Two windows in the back of a robot's connector box are closed by screwed-on steel plates. Splashed water and glass dust must stay out, even after a plate has been taken off and put back several times.

From the centre of a window:
- opening 116 x 142 mm, corner radius 8 mm, to be left free for a socket;
- plate 156 x 172 mm, corner radius 12 mm;
- M5 screws at (±68, ±76).

The box wall is coated sheet and not perfectly flat. The screws are tightened until 2 mm remains between wall and plate. Each robot has two such joints, which makes 2,000 a year.

A coated, slightly wavy wall needs a soft seal that follows it under light pressure, so the gasket is closed-cell EPDM foam. Closed cells keep water from soaking through, and the foam springs back when the plate comes off.

It is cut 3 mm thick. In the 2 mm gap it is squeezed by a third, enough to fill the hollows without crushing the cells.

The outline is the plate's and the inside is the window's. That makes a band 20 mm wide at the sides and 15 mm above and below. The four holes are 5.5 mm and lie within the band, with about 7 mm of foam between each hole and the side edge, so the seal runs unbroken round the window. One stroke of a die cuts outline, window and holes from sheet, and both joints use the same piece.

CAD program (CadQuery, mm):

```python
"""Plate gasket."""

import cadquery as cq

CLEARANCE = {3: 3.4, 4: 4.5, 5: 5.5, 6: 6.6, 8: 9, 10: 11, 12: 13.5, 16: 17.5}  # ISO 273, medium
FOAM = 3
PLATE_SIZE = (156, 172)
PLATE_WINDOW = (116, 142)
PLATE_SCREWS = [(u, v) for u in (-68, 68) for v in (-76, 76)]

window = (
    cq.Workplane("XY")
    .rect(*PLATE_WINDOW)
    .extrude(FOAM)
    .edges("|Z")
    .fillet(8)
)

result = (
    cq.Workplane("XY")
    .rect(*PLATE_SIZE)
    .extrude(FOAM)
    .edges("|Z")
    .fillet(12)
    .cut(window)
    .faces(">Z")
    .workplane(origin=(0, 0, FOAM))
    .pushPoints(PLATE_SCREWS)
    .hole(CLEARANCE[5])
)
```
